Job: take the thrust of a track's recoil spring into the side beam of a small crawler. All sizes are from the spring's axis.

The beam is a channel, open below. Its walls' inner faces are 64.5 mm to either side, and the underside of its crown is 66 mm up, with 8 mm radii in the corners. The spring pushes rearward through a steel cup with a flat face of 95 mm diameter. Behind that face the cup has a pilot, 40 mm in diameter and 20 long, which must stand loosely so that the cup can align itself. A washer of 35 mm diameter rests on the pilot's end and must stay clear of this piece. The nearest roller leaves 85 mm free below the axis.

The thrust is 18.9 kN at rest and 26.3 kN when the recoil reaches its stop. The place is wet and muddy. 500 a year.

The thickness is settled by bending between the walls. Half the thrust, 13.2 kN, acts about 42 mm from each wall and gives 0.55 kN m at the middle. There the hole leaves 76 mm of height, so 15 mm plate sees about 193 MPa, counted as free to tilt at the walls. A 10 mm plate would see over 430, above the 355 MPa of S355. At 15 mm the plate is also thinner than the pilot is long, so the washer stays 5 mm clear.

It is cut by laser and welded in. The hole is 41 mm, which gives the pilot 0.5 mm all round.

The plate fills the channel from wall to wall and up to the crown, and its upper corners are cut off by 12 mm to clear the bends. Its lower edge is 51 mm below the axis, so the cup's whole face is backed, with 3.5 mm to spare.

The part in OpenSCAD (millimetres):

```openscad
// Bulkhead.

$fn = 96;

roller_z = 105;
top_roller_z = 307;
tensioner_z = (roller_z + top_roller_z) / 2; // its spring passes between the rollers
beam_w = 145;
beam_t = 8;
beam_top_z = 280;
beam_inside = beam_w - 2 * beam_t;
bulkhead_t = 15;
bulkhead_bottom_z = 155;
bulkhead_corner = 12;
cup_pilot_d = 40;
cup_play = 1;

top = beam_top_z - beam_t - tensioner_z;
bottom = bulkhead_bottom_z - tensioner_z;

module outline() {
    x = beam_inside / 2;
    polygon([
        [-x, bottom],
        [x, bottom],
        [x, top - bulkhead_corner],
        [x - bulkhead_corner, top],
        [-x + bulkhead_corner, top],
        [-x, top - bulkhead_corner]
    ]);
}

module bulkhead() {
    linear_extrude(bulkhead_t)
        difference() {
            outline();
            circle(d = cup_pilot_d + cup_play);
        }
}

bulkhead();
```
